On the fixed piston in each pole of an SF6 breaker, a spring presses a valve plate upward with 455 N; a nut on the central bronze bush must stop that plate level with the piston's top, and also guide and stop a ring valve lying on it. With that level as zero, the bush has a 38 mm shoulder at 0 and an M36 x 1.5 thread up to 10 mm, the plate has a 42 mm bore, the ring is 1 mm thick with a 47.4 mm bore and must lift 3 mm, and the moving cylinder's floor comes down to 13 mm. At overpressure the plate yields downward and lets gas off through its bore; the nut is tightened from above, and 900 are needed a year.

Three jobs meet in one small turned part: stop for the plate, guide for the ring, and stop for its lift. Stainless 304 resists the gas and doesn't gall on the bronze thread.

The foot is chamfered to 44.6 mm, so it laps the plate's 42 mm bore by 1.3 mm all round. The spring presses there with 455 N / 177 mm² = 2.6 MPa. When the plate is pushed down, this ring of contact opens and gas escapes through the bore.

Above the chamfer a 47 mm stem guides the ring with 0.2 mm all round as it lifts. Foot and stem together are 4 mm high: 1 mm for the ring and 3 mm for its lift. A 54 mm collar then stops the ring, lapping it by 3.3 mm. The nut is 10 mm high in all and stays 3 mm clear of the cylinder's floor. Two 3 mm holes in its top take a pin spanner from above.

The model, in OpenSCAD:

```openscad
// Valve nut.

$fn = 96;

EDGE = 0.5;  // chamfer on machined edges
GUIDE_THREAD = 36;
REFILL_T = 1;
REFILL_STEM = 47;
REFILL_LIFT = 3;
REFILL_COLLAR = [54, 10];  // diameter, top
VALVE_NUT_PINS = [[22.5, 0], [-22.5, 0]];
RING_PIN_D = 3;
RING_PIN_DEEP = 4;
eps = 0.01;

// Round holes at places, from start to end along z.
module drill(diameter, start, end, places = [[0, 0]]) {
    for (p = places)
        translate([p[0], p[1], start])
            cylinder(d = diameter, h = end - start);
}

// Guides a ring valve, and stops it at its lift.
module valve_stem(bore) {
    stem = REFILL_STEM / 2;
    collar = REFILL_COLLAR[0] / 2;
    top = REFILL_COLLAR[1];
    stop = REFILL_T + REFILL_LIFT;
    lead = 1.2;  // chamfer at the foot of the stem

    rotate_extrude()
        polygon([
            [bore / 2, 0],
            [stem - lead, 0],
            [stem, lead],
            [stem, stop],
            [collar, stop],
            [collar, top - EDGE],
            [collar - EDGE, top],
            [bore / 2, top]
        ]);
}

difference() {
    valve_stem(GUIDE_THREAD);
    drill(RING_PIN_D, REFILL_COLLAR[1] - RING_PIN_DEEP, REFILL_COLLAR[1] + eps, VALVE_NUT_PINS);
}
```
